- Job: collects the slow turn of a reducer's orbiting wheel and passes it to a one-way clutch above.
- Datum: the wheel's upper face, z = 0, on the central shaft's axis.
- Six ball-bearing rollers, 6 mm across, stand on the wheel at z 0.3 to 2.8. They sit on a 10 mm radius about a centre that orbits 1.35 mm off the axis.
- The 4 mm shaft carries two bearings: 4 × 9 × 4 mm from z = 0.3 and 4 × 7 × 2.5 mm from z = 15.3. A spacer, 5.7 mm across, lies between their inner rings.
- The clutch's rollers run directly on this part, on a 10 mm diameter, from z = 7.1 to 17.1. A fixed land of the output lies at 18.1.
- Room: 34 mm diameter up to z = 5.4.
- Torque 0.6 N m, 1.5 N m peak; 100 N on the worst roller.
- Flooded with fresh water; 20 a year.

Rollers run on this part in two places, so it needs a hard, rust-resistant surface: 420 stainless steel, turned, milled, hardened to 55 HRC and ground.

Each roller circles in its own hole, of 6 + 2 × 1.35 + 0.1 = 8.8 mm. On a 10 mm radius this leaves 1.2 mm between neighbouring holes. The flange is 30.4 mm across, which leaves 0.8 mm outside them, and 2.6 mm thick to cover the roller's width. Scallops between the holes save weight.

The larger bearing's seat starts in the rollers' plane, so their side force hardly tips the part. The smaller bearing steadies the far end.

The hub is a 10 mm journal that ends at z = 17.8, 0.3 mm short of the land. The thinnest wall that carries the torque is 1 mm, round the larger bearing just above the flange. There 1.5 N m gives about 10 MPa in shear.

The part in FreeCAD (millimetres):

```python
"""Gear coupling. The planet's rollers run round in the flange's larger holes, and the water clutch runs on the hub. The upper face of the planet, the brief's z = 0, lies at z = 17 here."""

import math
import FreeCAD as App
import Part
from FreeCAD import Vector

LEAD_IN = 0.3
RING_PRESS = 0.008
THROW = 1.35
THROW_Z = 8.5
PLANET_LAND = 1
LOW_BEARING, HIGH_BEARING = (8, 12, 3.5), (8, 14, 4)  # the planet's MR128 and MR148, on either side of its land; the upper lies next to the rollers
HIGH_BEARING_Z = THROW_Z + LOW_BEARING[2] + PLANET_LAND
ECCENTRIC_TOP_Z = HIGH_BEARING_Z + HIGH_BEARING[2]
DRIVE_PINS = 6
DRIVE_PIN_R = 10
ROLLER = (2, 6, 2.5)  # an MR62 on each pin rolls round its hole in the coupling: 40 N at 0.6 N m
DRIVE_HOLE_D = ROLLER[1] + 2 * THROW + 0.1
CARRIER_Z, CARRIER_T, CARRIER_D, CARRIER_TOP_Z = ECCENTRIC_TOP_Z + 0.3, 2.6, 30.4, 34.8
CARRIER_BEARING, HUB_BEARING = (4, 9, 4), (4, 7, 2.5)  # a 684 takes the rollers' side load in their own plane, and an MR74 steadies the hub
CARRIER_BOSS_D, CARRIER_BOSS_Z, CARRIER_BORE_D, SCALLOP_D = 11, 22.2, 6.4, 5.2
LOW_CLUTCH = (10, 14, 12)


def polar(r, angle):
    return r * math.cos(math.radians(angle)), r * math.sin(math.radians(angle))


DRIVE_PIN_PLACES = [polar(DRIVE_PIN_R, k * 360 / DRIVE_PINS) for k in range(DRIVE_PINS)]
SCALLOPS = [polar(CARRIER_D / 2, (k + 0.5) * 360 / DRIVE_PINS) for k in range(DRIVE_PINS)]


def half_section(*points):
    """The (radius, height) outline of a round piece."""
    corners = [Vector(r, 0, z) for r, z in points]
    return Part.Face(Part.makePolygon(corners + corners[:1]))


def mouth(part, d, z):
    """The edge of a bore or spigot, by its diameter and height."""
    return [e for e in part.Edges if isinstance(e.Curve, Part.Circle) and abs(e.Curve.Radius - d / 2) < 0.001 and abs(e.Curve.Center.z - z) < 0.001]


def hole(place, d):
    return Part.makeCylinder(d / 2, CARRIER_T + 2, Vector(*place, CARRIER_Z - 1))


CARRIER_SEAT_D, HUB_SEAT_D = (size[1] - RING_PRESS for size in (CARRIER_BEARING, HUB_BEARING))
CARRIER_SEAT_Z, CARRIER_FLANGE_Z, HUB_BEARING_Z = CARRIER_Z + CARRIER_BEARING[2], CARRIER_Z + CARRIER_T, CARRIER_TOP_Z - HUB_BEARING[2]

hub_r, top_r, bore_r, seat_r, boss_r = (d / 2 for d in (LOW_CLUTCH[0], HUB_SEAT_D, CARRIER_BORE_D, CARRIER_SEAT_D, CARRIER_BOSS_D))
section = half_section((seat_r, CARRIER_Z), (CARRIER_D / 2, CARRIER_Z), (CARRIER_D / 2, CARRIER_FLANGE_Z), (boss_r, CARRIER_FLANGE_Z), (boss_r, CARRIER_BOSS_Z),
                       (hub_r, CARRIER_BOSS_Z + boss_r - hub_r), (hub_r, CARRIER_TOP_Z - 0.4), (hub_r - 0.4, CARRIER_TOP_Z), (top_r, CARRIER_TOP_Z), (top_r, HUB_BEARING_Z),
                       (bore_r, HUB_BEARING_Z), (bore_r, CARRIER_SEAT_Z), (seat_r, CARRIER_SEAT_Z))
section.rotate(Vector(0, 0, 0), Vector(0, 0, 1), 180 / DRIVE_PINS)  # the rim's seam falls in a scallop
coupling = section.revolve(Vector(0, 0, 0), Vector(0, 0, 1), 360)
coupling = coupling.cut([hole(place, DRIVE_HOLE_D) for place in DRIVE_PIN_PLACES] + [hole(place, SCALLOP_D) for place in SCALLOPS]).removeSplitter()
coupling = coupling.makeChamfer(LEAD_IN, mouth(coupling, CARRIER_SEAT_D, CARRIER_Z) + mouth(coupling, DRIVE_HOLE_D, CARRIER_Z) + mouth(coupling, HUB_SEAT_D, CARRIER_TOP_Z))

result = coupling
Part.show(result)
```
